Half of a suction handpiece's grip is wanted; its mirror image is welded to it at the mid-plane, and together they hold a valve body and guide its thumb button. From the crossing of the valve body's axes (mm), a 13 tube runs along x from -18 to 96, a 15 branch goes down to y -45 and a 10 neck up to y 14, with a 3.4 post beside it at x 12. The acetal button, 12.6 wide, slides on the y axis; its lug, 3 wide and 3.3 high, reaches 7.5 from that axis, has its underside at y 17 at rest and 14 when pressed, and points along +x. Pressed and turned a quarter turn either way, the button must stay down against 6.6 N. The grip is rinsed and steamed at 121 °C, and 1,500 of this half are made a year.

I mould the shell in acetal, with 1.5 mm walls that thin to 0.95 mm beside the lug's path and to 0.8 mm at the keyway's end. The button is acetal too; the two rub and wear more than acetal on another plastic, but a button worked slowly by thumb can bear it. The shell is 9.25 mm deep, so the closed grip is 18.5 mm thick, and its long edges are rounded by 7 mm for the hand.

Half-round openings fit tube and branch with 0.05 mm of play; the button's has 0.25 mm.

Under the top, a ledge lies at y 17.5. At rest the lug stands in a keyway above it, closed by a 1 mm roof, so the button can't fall out. Pressed, the lug's top is at 17.3 and passes under the ledge. After a quarter turn it meets a stop, and the spring lifts it into a notch 0.5 mm deep, which keeps the valve open. The other half has the same notch for the other direction.

An opening in the front of the lower fin drains the hollow after rinsing. The parting line follows the weld face and the edges of the openings. The halves are welded by ultrasound, which needs a bead to melt; two flat faces would heat unevenly and hold poorly. This half has the bead along the middle of its weld face, 0.5 mm high and 0.6 mm wide at its root. The other half, otherwise the mirror image, stays flat there. The bead stops 0.5 mm short of the ends and the drain, and almost 4 mm short of the keyway, where the face narrows to 0.8 mm and melt could reach the lug. Melted, it spreads to a film of 0.1 mm at most, which adds as much to the grip's thickness and to the play across the weld.

CAD program (FreeCAD, mm):

```python
"""Upper grip shell."""

import math

import FreeCAD as App
import Part
from FreeCAD import Vector

GRIP_T, GRIP_WALL, GRIP_END, GRIP_NOSE, GRIP_TOP, GRIP_FIN, RUN_D, BRANCH_D = 18.5, 1.5, 96, -18, 22, -45, 13, 15
GRIP = [(GRIP_END + 10, 8.4), (40, 10, 25), (9, GRIP_TOP - 3, 3), (9, GRIP_TOP + 10), (-9, GRIP_TOP + 10), (-9, GRIP_TOP - 3, 3), (GRIP_NOSE, 10, 3), (GRIP_NOSE - 10, 10),
        (GRIP_NOSE - 10, -10), (GRIP_NOSE + 1, -10, 2), (-9, GRIP_FIN, 10), (-9, GRIP_FIN - 10), (9, GRIP_FIN - 10), (9, GRIP_FIN, 10), (27, -10, 12), (GRIP_END + 10, -8.4)]
FIN_RECESS, FIN_RECESS_W = [(-20, -39), (-6, -12.5)], 9  # open to the grip's hollow, which it drains
SPOOL_TRAVEL = 3
KEY_D = 12.6
KEY_Z = 17
LUG_R = 7.5
LUG_ROOM = 0.7
LUG_W = 3
LEDGE = 17.5
NOTCH = 0.5
BEAD_H = 0.5
BEAD_W = 0.6
ALONG_X = App.Rotation(Vector(0, 1, 0), 90)
ALONG_Y = App.Rotation(Vector(1, 0, 0), -90)


def outline(points):
    """A polygon; a third number rounds that corner."""
    corners = []
    for i, (x, y, *r) in enumerate(points):
        p = Vector(x, y, 0)
        if not r:
            corners.append([p])
            continue
        before, after = points[i - 1], points[(i + 1) % len(points)]
        a = (Vector(before[0], before[1], 0) - p).normalize()
        b = (Vector(after[0], after[1], 0) - p).normalize()
        half = a.getAngle(b) / 2
        reach = r[0] / math.tan(half)
        middle = (a + b).normalize() * (r[0] / math.sin(half) - r[0])
        corners.append([p + a * reach, p + middle, p + b * reach])
    edges = []
    for corner, following in zip(corners, corners[1:] + corners[:1]):
        if len(corner) == 3:
            edges.append(Part.Arc(*corner).toShape())
        edges.append(Part.LineSegment(corner[-1], following[0]).toShape())
    return Part.Face(Part.Wire(edges))


def tapered_block(low, high, height, taper):
    """A block on z = 0 between two corners, its sides leaning in by taper degrees."""
    wires = []
    for z in (0, height):
        d = z * math.tan(math.radians(taper))
        x0, y0, x1, y1 = low[0] + d, low[1] + d, high[0] - d, high[1] - d
        wires.append(Part.makePolygon([Vector(x0, y0, z), Vector(x1, y0, z), Vector(x1, y1, z), Vector(x0, y1, z), Vector(x0, y0, z)]))
    return Part.makeLoft(wires, True, True)


def rod(axis, d, z0, z1):
    cylinder = Part.makeCylinder(d / 2, z1 - z0)
    cylinder.Placement = App.Placement(axis.multVec(Vector(0, 0, z0)), axis)
    return cylinder


def grip_half(inset):
    face = outline(GRIP)
    if inset:
        face = face.makeOffset2D(-inset)
    height = GRIP_T / 2 - inset
    body = face.extrude(Vector(0, 0, height))
    kept = lambda c: GRIP_NOSE - 8 < c.x < GRIP_END + 8 and GRIP_FIN - 8 < c.y < GRIP_TOP + 8
    top = [e for e in body.Edges if e.CenterOfMass.z > height - 0.01]
    body = body.makeFillet(7 - inset, [e for e in top if kept(e.CenterOfMass)])
    low, high = GRIP_FIN + inset, LEDGE if inset else GRIP_TOP
    return body.common(tapered_block((GRIP_NOSE + inset, low), (GRIP_END - inset, high), GRIP_T, 1))


def grip_openings():
    ends = ((ALONG_X, RUN_D, GRIP_NOSE), (ALONG_X, RUN_D, GRIP_END - 2), (ALONG_Y, BRANCH_D, GRIP_FIN))
    recess = tapered_block(*FIN_RECESS, FIN_RECESS_W / 2, 3)
    return [*(rod(axis, d + 0.05, z, z + 2) for axis, d, z in ends), rod(ALONG_Y, KEY_D + 0.25, LEDGE - 1, GRIP_TOP), recess]


def weld_bead():
    """The ridge that the ultrasound melts, along the middle of the weld face; the other half has none."""
    pieces = []
    for edge in outline(GRIP).makeOffset2D(-GRIP_WALL / 2).Edges:
        first, last = edge.ParameterRange
        p = edge.valueAt(first)
        side = edge.tangentAt(first).cross(Vector(0, 0, BEAD_W / 2))
        section = Part.Face(Part.makePolygon([p - side, p + side, p - Vector(0, 0, BEAD_H), p - side]))
        if isinstance(edge.Curve, Part.Circle):
            pieces.append(section.revolve(edge.Curve.Center, edge.Curve.Axis, math.degrees(last - first)))
        else:
            pieces.append(section.extrude(edge.valueAt(last) - p))
    # it stops short of the ends, the keyway and the drain
    gap, (x0, y0), (x1, y1) = 0.5, *FIN_RECESS
    room = Part.makeBox(GRIP_END - GRIP_NOSE - 2 * gap, LEDGE - NOTCH - GRIP_FIN - gap, 2, Vector(GRIP_NOSE + gap, GRIP_FIN + gap, -1))
    drain = Part.makeBox(x1 - x0, y1 - y0 + 2 * gap, 2, Vector(x0, y0 - gap, -1))
    return pieces[0].fuse(pieces[1:]).common(room.cut(drain))


def make_grip_shell():
    shell = grip_half(0).cut(grip_half(GRIP_WALL))
    for opening in grip_openings():
        shell = shell.cut(opening)
    low, reach = KEY_Z - SPOOL_TRAVEL - 0.3, LUG_R + LUG_ROOM  # clear of the gate's vestige on the lug's tip
    shell = shell.cut(rod(ALONG_Y, 2 * reach + 0.2, low, LEDGE))
    # the lug's blind keyway, its notch and its stop
    shell = shell.cut(Part.makeBox(reach, GRIP_TOP - 1 - low, LUG_W / 2 + 0.3, Vector(0, low, 0)))
    shell = shell.cut(Part.makeBox(LUG_W + 0.4, 2 * NOTCH, reach, Vector(-(LUG_W + 0.4) / 2, LEDGE - NOTCH, 0)))
    stop = Part.makeBox(GRIP_WALL, LEDGE - low + NOTCH, reach - KEY_D / 2, Vector(-LUG_W / 2 - GRIP_WALL, low, KEY_D / 2 + 0.1))
    return shell.fuse(stop).fuse(weld_bead()).removeSplitter()


result = make_grip_shell()
Part.show(result)
```
